One carriage of a gantry takes along the end of a cable chain, on a plate high above it. We need the post between carriage and plate: 60 a year, one per machine.

Take the carriage's top face as datum, with the post's centre as origin. The plate's underside is at 78 mm, and it has two 4.5 mm holes, 10 mm either side of the centre, across the direction of travel. The carriage is 38 mm wide and has two 5 mm grooves on those same lines, which take M4 slot nuts. Along the travel there are 10.5 mm free ahead of the centre, up to a bracket, and 13 mm behind it, up to the carriage's end.

If the carriage runs into its stop, the chain and cables pull with about 50 N along the travel, 94 mm above the datum and 43 mm to one side of the post's centre.

Ahead of the centre only 10.5 mm are free, so the post is 20 mm deep and 40 mm wide. I saw it to 78 mm from an aluminium extrusion of that size, with 5 mm grooves outside, and anodise it.

The section has two 4.3 mm cores, 20 mm apart, exactly on the lines of the carriage's grooves and the plate's holes. M4 threaded rods run through them from slot nuts below to nuts on the plate, and clamp everything in one go. The post itself needs no drilling or tapping, only square ends.

The 50 N pull tips the post with 50·94 = 4,700 N mm. It pivots on its edge, 10 mm from the rods, so they share 470 N, or 235 N each. That is about 27 MPa in an M4 rod. Tightened to just that load, the post would stand on its edge alone. For the whole foot to stay closed, the rods must clamp with 4,700/(20/6) = 1,410 N, or 705 N each. That is for a full 40 x 20 mm foot; the hollow one needs less.

The chain sits 43 mm to one side, so the pull also twists the post with 50·43 = 2,150 N mm. Only friction holds this, as the slot nuts can slide along their grooves. Over the 20 mm between the rods it makes 108 N, and with half the pull 133 N at the rod nearer the chain. At a friction of 0.15 that takes about 890 N of clamping. So each rod is tightened to 1,000 N, with about 0.8 N m beyond the nut's running torque. That is 114 MPa, which an M4 rod of mild steel bears.

The part in build123d (millimetres):

```python
"""Chain post. It lies along X about its middle: the carriage's top face is at x = -39, the plate's underside at x = 39.
Y runs across the travel, Z along it."""

import math
from collections import namedtuple
from build123d import *

Groove = namedtuple("Groove", "lip deep half")  # half: its corners (across, below the face) from mouth to floor
XP = (1, 0, 0)
UP = (0, 0, 1)
PITCH = {3: 0.5, 4: 0.7, 5: 0.8, 6: 1, 8: 1.25}  # ISO 261
CORE = {3: 2.5, 4: 3.3, 5: 4.2, 6: 5, 8: 6.8}
SLOT_5 = Groove(1.8, 6.35, [(2.5, 0, 0.5), (2.5, 1.8), (5.8, 1.8), (5.8, 3.2), (2.65, 6.35)])  # profile groove 5
PROFILE = 40
HALF = PROFILE / 2
GROOVE_OFF = 10  # grooves and cores of the slot 5 profiles, from the middle
PROFILE_CORE = 4.3
POST_LONG = 78


def outline(points):
    """A sketch through corners (x, y) or (x, y, radius)."""
    with BuildSketch() as shape:
        Polygon(*[p[:2] for p in points], align=None)
        for radius in sorted({p[2] for p in points if len(p) > 2}):
            spots = [p[:2] for p in points if p[2:] == (radius,)]
            fillet([v for v in shape.vertices() if any(math.dist((v.X, v.Y), s) < 1e-4 for s in spots)], radius)
    return shape.sketch


def symmetric(half):
    return half + [(-x, *rest) for x, *rest in half[::-1]]


def rod(d, start, end, at=(0, 0, 0), along=UP, mode=Mode.ADD):
    with Locations(Plane(at, z_dir=along).offset((start + end) / 2)):
        Cylinder(d / 2, abs(end - start), mode=mode)


def bore(d, start, end, at=(0, 0, 0), along=UP):
    rod(d, start, end, at, along, Mode.SUBTRACT)


def countersink(d, at, along, deep):
    with Locations(Plane(at, z_dir=along).offset(deep / 2)):
        Cone(d / 2, d / 2 - deep, deep, mode=Mode.SUBTRACT)


def drilled(holes):
    for hole in holes:
        if hole.slot:
            with BuildSketch(Plane(hole.at, x_dir=hole.slot, z_dir=hole.along)) as way:
                SlotCenterToCenter(Vector(hole.slot).length, hole.d)
            extrude(way.sketch, amount=hole.depth, mode=Mode.SUBTRACT)
        else:
            bore(hole.d, 0, hole.depth, hole.at, hole.along)
        if hole.kind == "tap" and not hole.through:
            bore(CORE[hole.d], 0, hole.depth + 3 * PITCH[hole.d], hole.at, hole.along)
        if hole.kind == "ream" and not hole.through:
            bore(round(hole.d - 0.2, 1), 0, hole.depth + 1, hole.at, hole.along)
        if hole.head:
            bore(hole.head[0], 0, hole.head[1], hole.at, hole.along)
        if hole.sink:
            countersink(hole.sink, hole.at, hole.along, (hole.sink - hole.d) / 2)


def groove(form, at, along):
    """Corners of a T-groove in a face that runs along the given way, with the metal on its left."""
    (x, y), (ax, ay) = at, along
    return [(x + a * ax - d * ay, y + a * ay + d * ax, *r) for a, d, *r in symmetric(form.half)[::-1]]


def grooved_box(wide, high, corner, form, across, upright):
    w, h = wide / 2, high / 2
    return outline([(-w, -h, corner), *[p for x in across for p in groove(form, (x, -h), (1, 0))],
                    (w, -h, corner), *[p for y in upright for p in groove(form, (w, y), (0, 1))],
                    (w, h, corner), *[p for x in across for p in groove(form, (-x, h), (-1, 0))],
                    (-w, h, corner), *[p for y in upright for p in groove(form, (-w, -y), (0, -1))]])


def post_section():
    with BuildSketch() as section:
        add(grooved_box(PROFILE, HALF, 2, SLOT_5, (-GROOVE_OFF, GROOVE_OFF), (0,)))
        add(outline(symmetric([(2.6, 8.2), (2.6, 6.2), (6.35, 2.45), (6.35, -2.45), (2.6, -6.2), (2.6, -8.2)])), mode=Mode.SUBTRACT)
        with GridLocations(2 * GROOVE_OFF, 0, 2, 1):
            Circle(PROFILE_CORE / 2, mode=Mode.SUBTRACT)
    return section.sketch


section = post_section()
length = POST_LONG
holes = ()

with BuildPart() as piece:
    extrude(Plane.YZ.offset(-length / 2) * section, amount=length, dir=XP)
    drilled(holes)

result = piece.part
```
